The drinks robot needs a bottom that ties its two ends together and catches drips under a moving carriage. Datum: table level at the rear left corner; x forward, y right, z up.

The end panels' inner faces are at y = 10 and 890. They are 10 thick and can be slotted and drilled to suit. The carriage's rear plate, at x = 70 to 75, comes down to z = 33.5 at its lowest, so the floor must start in front of it. The other plates sweep from x = 75 to 311 and, at their lowest in normal work, come down to z = 40.2. Its rollers, ahead of them up to x = 323, stay above z = 42. In front of it the front wall stands at x = 324 to 332, with its underside at z = 44.

Two stiffening strips of acrylic, 18 wide and 8 thick, go under the long edges, centred on x = 101 and x = 323. Each has eight M4 holes, at y = 135 and every 90 from there. The strips' undersides are to stay at least 20 above the table.

Loads are its own weight and a hand wiping it with 20 N. It gets wet with spirits and syrup. Quantity: 40 a year.

I make it a plain sheet of 8 mm acrylic, 240 x 880, with its top at z = 39. That is 1.2 mm under the carriage's plates that pass over it, at their lowest, and the strips end 23 above the table.

Own weight and a wiping hand bend it downwards, away from the carriage. If acrylic strips slid on the sheet and added only their own stiffness, the middle would sink about 14 mm. That would keep it off the table, but leave the strips 9 above it, not the 20 asked for; acrylic strips that didn't slip at all would still let it sink about 6, which leaves 17. So I ask the strips' designer to make them of stainless steel bar of the same size, 18 x 8. The middle then sinks about 2.5 mm, even if they slide: 1.1 under the weight of floor and strips, 39 N, 0.9 under the hand, and 0.5 because the sheet bends alone beyond the outermost screws. That leaves the strips 23 - 2.5 = 20.5 above the table. And slide they must, as acrylic grows more with warmth than steel. Clamped hard, a floor 10 °C warmer than when it was screwed together would bow up about 3 mm, of which its weight takes back only 1, and could touch the carriage. So I ask for holes 5.5 wide in the steel strips, and their screws, with a nylon locking patch, are tightened only until they just bear.

Nothing may stand up under the carriage. So the rear row of holes is tapped M4, and 16 mm screws from below, through strip and floor, end flush with the top. The front row has clearance holes for bolts and nuts, as their 2.2 mm heads fit under the front wall.

Each end has four tabs, 22 wide, that locate the panel, and five M4 T-slots between and beside them. All of it is laser-cut in one pass; only the rear holes are tapped afterwards. Spirits may craze the top in time, which spoils its looks before its strength. At the laser-cut edges and the tapped holes, though, they can crack it through. So after tapping I have the sheet annealed, 3 hours at 80 °C, and cooled slowly. The model below draws only the floor sheet.

The part in FreeCAD (millimetres):

```python
"""Floor. x and y are the robot's; the underside is drawn at z = 0 and lies 31 above the table.

After tapping it is annealed, 3 hours at 80 °C, and cooled slowly, against cracks from spirits.
"""

import FreeCAD as App
import Part
from FreeCAD import Vector

THICK = 10
SHEET = 8
CLEAR = {3: 3.4, 4: 4.5, 5: 5.5}
NUT = {3: (5.5, 2.4), 4: (7, 3.2)}  # ISO 4032: across flats, height
T_SLOT = {3: (5, 12.5), 4: (10, 19)}  # from the plate's edge to the nut, and to the slot's end
TAB, TAB_LEAD = 22, 1
LENGTH = 900
LEFT, RIGHT = THICK, LENGTH - THICK  # the end panels' inner faces
FRONT_X = 324
FLOOR_X = (92, FRONT_X + SHEET)
FLOOR_SCREWS_X = [118.5 + 50 * k for k in range(5)]
FLOOR_TABS_X = [x + 25 for x in FLOOR_SCREWS_X[:-1]]
STRIP_W = 18
STRIPS_X = (FLOOR_X[0] + STRIP_W / 2, FLOOR_X[1] - STRIP_W / 2)
STRIP_SCREWS_Y = [135 + 90 * k for k in range(8)]  # patched screws that just bear: the steel strips must slide


def block(xs, ys):
    """A rectangle from edge to edge, as thick as the sheet."""
    return Part.makeBox(abs(xs[1] - xs[0]), abs(ys[1] - ys[0]), SHEET, Vector(min(xs), min(ys), 0))


def about(middle, width):
    return middle - width / 2, middle + width / 2


def holes(points, d):
    return [Part.makeCylinder(d / 2, SHEET, Vector(x, y, 0)) for x, y in points]


def tab(xs, ys, outward):
    """A tab with a lead-in on both corners that lie outward."""
    x0, x1 = xs
    root, tip = ys if outward > 0 else ys[::-1]
    lead = tip - outward * TAB_LEAD
    outline = [
        (x0, root),
        (x1, root),
        (x1, lead),
        (x1 - TAB_LEAD, tip),
        (x0 + TAB_LEAD, tip),
        (x0, lead),
        (x0, root),
    ]
    wire = Part.makePolygon([Vector(x, y, 0) for x, y in outline])
    return Part.Face(wire).extrude(Vector(0, 0, SHEET))


def t_slots(points, inward, m):
    """A screw's channel with a pocket for its nut, from each point of an edge inward."""
    (flats, high), (to_nut, to_end) = NUT[m], T_SLOT[m]
    slots = []
    for x, y in points:
        slots.append(block(about(x, CLEAR[m]), (y, y + inward * to_end)))
        pocket = (y + inward * to_nut, y + inward * (to_nut + high + 0.3))
        slots.append(block(about(x, flats + 0.3), pocket))
    return slots


END_TABS = {"left": (0, LEFT), "right": (RIGHT, LENGTH)}
END_FACE, OUTWARD = {"left": LEFT, "right": RIGHT}, {"left": -1, "right": 1}

tabs, cuts = [], []
for side in ("left", "right"):
    for x in FLOOR_TABS_X:
        tabs.append(tab(about(x, TAB), END_TABS[side], OUTWARD[side]))
    cuts += t_slots([(x, END_FACE[side]) for x in FLOOR_SCREWS_X], -OUTWARD[side], 4)
cuts += holes([(STRIPS_X[0], y) for y in STRIP_SCREWS_Y], 4)  # tapped: the carriage passes close above
cuts += holes([(STRIPS_X[1], y) for y in STRIP_SCREWS_Y], CLEAR[4])

floor = block(FLOOR_X, (LEFT, RIGHT)).multiFuse(tabs).removeSplitter()
floor = floor.cut(cuts).removeSplitter()

result = floor
Part.show(result)
```
